Behind the folding table of a seat-back mock-up goes a facing, glued to a flat upright board 305 mm wide. It anchors the table's flexible fold strip and is what the stowed table rests against.

Take the facing's near lower corner as datum. The table is 295 mm wide, starting at the datum. Its fold axis is 4.5 mm up and 4.5 mm in front of the board, and the strip needs an inside space of 1.5 mm to bend in. The strip is glued to the facing from the axis to 14 mm above it, and pulls with about 5 N in all.

A ledge, 124 mm wide and 3 mm thick, leaves the board with its middle 174 mm across and its top 214.5 mm up; the facing ends level with that top. Four flush bolt heads lie behind it. Stowed, two 16 mm sensor cans touch it lightly. Dry office, one piece in the year.

The fold sets the thickness. Its axis is 4.5 mm off the board and the strip needs 1.5 mm, so 3 mm is left for the facing. Solid card of that thickness is cheap, takes glue over its whole back, and is cut flat by laser with no tooling.

The plate is 295 x 214.5 mm, as wide as the table, so the fold strip is held along its full length. The 5 N pull on 295 x 14 mm of glue is about 0.001 MPa.

The ledge goes through the top edge by a notch 124.4 mm wide and 3 mm deep, which leaves 0.2 mm for glue at each end. The bolt heads are flush, so the back needs no pockets.

CAD program (OpenSCAD, mm):

```openscad
// Panel.

$fn = 96;

CARD = 3;
GLUE_LINE = 0.2;
TRAY_Y = 10;
TRAY_W = 295;
CREASE_R = 1.5;
HINGE_Z = 519;
PANEL_TOP = 729;
TRAY_UNDER = CREASE_R + CARD; // from the crease's axis to the tray's underside
PANEL_FOOT = HINGE_Z - TRAY_UNDER;
LEDGE_Y = 184;
LEDGE_ROOT = 124;

module panel() {
    linear_extrude(CARD)
        difference() {
            square([TRAY_W, PANEL_TOP - PANEL_FOOT]);
            translate([LEDGE_Y - TRAY_Y, PANEL_TOP - PANEL_FOOT])
                square([LEDGE_ROOT + 2 * GLUE_LINE, 2 * CARD], center = true);
        }
}

panel();
```
